- Inner plate of an exoskeleton's right thigh.
- Datum: hip axis, shortest setting; x forward, y up, angles clockwise from up. Knee (0, −450).
- Outer face:
  - Hip plate: M5 at x ±45, y −70, −95, −120, or all 12.5 or 25 higher. Screw heads reach R41.5 round the hip, within this plate's thickness.
  - Rails: x ±62; M5 at y −63, M4 at −121, −205, −243, −281, −319.
  - Knee bearing housing: spigot 130 × 2; ten M4 on R70, every 30° from −3°, except 117° and 237°. A 62 mm hub turns inside.
  - Edge shells: 2.9 mm screws at (±72.5, −100), (±66, −345), (±69, −378).
- Inner face:
  - Cuff bar: M5 at (±7, −192), (±7, −272), (±7.5, −363).
  - M6 knee stops: (24, −516), (−54, −405). Lip, M3: (57.5, −498.2), (−48.2, −507.5).
- Access to a crank pin: (−8.8, −168).
- Lead grommet, 11 mm: (50, −368).
- Load: 1,200 N, 93 mm inboard. The rails join this plate to an outer one that shares it, 75 mm away between middles.
- Two yearly.

Nearly everything bolts flat to this part, so it is one routed 7075-T6 plate with its edges broken by 0.3 mm on both faces, which the model does not show.

**Thickness:** 5 mm gives the cuff bar's upper four M5 screws one diameter of thread. The lower two, 20 mm long, also pass a cuff's 4 mm band outside the 12 mm bar, and reach only 4 mm into the plate. That is enough: 3 mm of full thread, 30 mm² in shear at 330 MPa, strips at about 10 kN, while a stainless A2-70 screw yields at 6.4 kN (14.2 mm² × 450 MPa).

**Hip end:** a notch of R46 clears the hub's screw heads. Each column has seven holes at 12.5 mm pitch, which serve all three thigh lengths.

**Knee end:** a 130 mm seat, 2.2 mm deep, centres the bearing housing. The 64 mm hole inside it leaves 1 mm round the hub.

**Weight:** two pockets of 38 × 130 mm, 3 mm deep, save about 80 g. There, stance puts roughly 2.7 kN along the plate; over the 460 mm² left, that averages 6 MPa.

**Assembly:** a 20 mm hole opposite the crank pin admits a mandrel that holds the pull rod's eye, and afterwards the pin's screw.

The model, in build123d:

```python
"""Right inner plate."""

import math
from build123d import *

THIGH = 450
CLEAR = {3: 3.4, 4: 4.5, 5: 5.5, 6: 6.6, 8: 9}
LEAD_IN = 0.4
OUTPUT_R = 43
PLATE_T = 5
KNEE_R, THIGH_EDGE = 81, [(74.5, -350), (74.5, -150), (76, -12)]  # tangent arcs, from the knee up
PRETENSION_Y = -150
RAIL_X = 62
RAIL_SCREWS = (-63, -121, -205, -243, -281, -319)
TOP_SCREW = 5
LENGTH_X, LENGTH_SCREWS, LENGTH_STEP = 45, (-70, -95, -120), 12.5  # thigh length 450 to 475
KNEE_STOPS, KNEE_STOP_R = (160, 310), 70
SHANK_PORT = (50, -368)  # the shank's leads come in here
GROMMET_D = 11
REST = -3  # turns the bearing housing's screw circle
CRANK_R = 20
CRANK_SWING = 64
HOUSING_CIRCLE = 70
HOUSING_PILOT_R = 65
HOUSING_LIP = 2
POST_ANGLES = (120, 240)
HOUSING_ANGLES = [a for a in range(0, 360, 30) if a not in POST_ANGLES]
CRANK_PIN_AT = (-CRANK_R * math.cos(math.radians(CRANK_SWING)), PRETENSION_Y - CRANK_R * math.sin(math.radians(CRANK_SWING)))
SIDE_BOSSES, KNEE_BOSS = ((72.5, -100), (66, -345)), (69, -378)
LIP_SCREWS = (130, 220)
CUFF_Y = -232
CUFF_SCREWS = [(x, y) for x in (-7, 7) for y in (-40, 40)]
LOW_CUFF_Y = -363
BAND_SCREWS = (-7.5, 7.5)
HEAD_R = 31
DOWN = (Align.CENTER, Align.CENTER, Align.MAX)


def polar(radius, angles, centre=(0, 0)):
    """Places on a circle; angles run from +y toward +x."""
    return [(centre[0] + radius * math.sin(math.radians(a)), centre[1] + radius * math.cos(math.radians(a))) for a in angles]


def both(places):
    return [(way * x, y) for x, y in places for way in (-1, 1)]


def top(z):
    return Plane.XY.offset(z)


def holes(face, places, d, depth):
    with Locations(face), Locations(*places):
        Cylinder(d / 2, depth, align=DOWN, mode=Mode.SUBTRACT)


def seat(face, places, d, depth, lead=LEAD_IN):
    """A bore with a lead-in chamfer."""
    holes(face, places, d, depth)
    with Locations(face), Locations(*places):
        Cone(d / 2, d / 2 + lead, lead, align=DOWN, mode=Mode.SUBTRACT)


def thigh_edge():
    """The front edge of the thigh plates, from under the knee up to the hip."""
    with BuildLine() as edge:
        arc = CenterArc((0, -THIGH), KNEE_R, -90, 90)
        for point in THIGH_EDGE:
            arc = TangentArc(arc @ 1, point, tangent=arc % 1)
    return edge.edges().sort_by(Axis.Y)


def thigh_outline():
    with BuildSketch() as outline:
        with BuildLine():
            add(thigh_edge())
            mirror(about=Plane.YZ)
            Line(*both(THIGH_EDGE[-1:]))
        make_face()
    return outline.sketch


KNEE = (0, -THIGH)
HOUSING_SCREWS = polar(HOUSING_CIRCLE, [REST + a for a in HOUSING_ANGLES], KNEE)
FRONT_RAIL_HOLES, REAR_RAIL_HOLES = ([(x, y) for y in RAIL_SCREWS] for x in (RAIL_X, -RAIL_X))
RAIL_HOLES = FRONT_RAIL_HOLES + REAR_RAIL_HOLES
TOP_RAIL_HOLES = [FRONT_RAIL_HOLES[0], REAR_RAIL_HOLES[0]]
SHELL_HOLES = both([*SIDE_BOSSES, KNEE_BOSS])
CUFF_HOLES = [(x, CUFF_Y + y) for x, y in CUFF_SCREWS] + [(x, LOW_CUFF_Y) for x in BAND_SCREWS]
LENGTH_HOLES = both([(LENGTH_X, LENGTH_SCREWS[-1] + k * LENGTH_STEP) for k in range(7)])

with BuildPart() as plate:
    with BuildSketch() as plan:
        add(thigh_outline())
        Circle(OUTPUT_R + 3, mode=Mode.SUBTRACT)
        fillet(plan.vertices().group_by(Axis.Y)[-1], 4)
    extrude(amount=PLATE_T)
    face = top(PLATE_T)
    seat(face, [KNEE], 2 * HOUSING_PILOT_R, HOUSING_LIP + 0.2)
    holes(face, [KNEE], 2 * HEAD_R + 2, PLATE_T)
    with BuildSketch(face):  # lightening pockets
        with Locations(*both([(35, -290)])):
            RectangleRounded(38, 130, 8)
    extrude(amount=-3, mode=Mode.SUBTRACT)
    holes(face, RAIL_HOLES + HOUSING_SCREWS, CLEAR[4], PLATE_T)
    holes(face, TOP_RAIL_HOLES, CLEAR[TOP_SCREW], PLATE_T)
    holes(face, SHELL_HOLES, CLEAR[3], PLATE_T)
    holes(face, LENGTH_HOLES, CLEAR[5], PLATE_T)
    holes(face, CUFF_HOLES, 5, PLATE_T)
    holes(face, polar(KNEE_STOP_R, KNEE_STOPS, KNEE), CLEAR[6], PLATE_T)
    holes(face, polar(KNEE_R - 6, LIP_SCREWS, KNEE), 3, PLATE_T)
    holes(face, [CRANK_PIN_AT], 20, PLATE_T)  # takes a stepped mandrel that holds the rod's eye for the crank pin, and then the pin's screw
    holes(face, [SHANK_PORT], GROMMET_D, PLATE_T)  # leads from the shank

result = plate.part
```
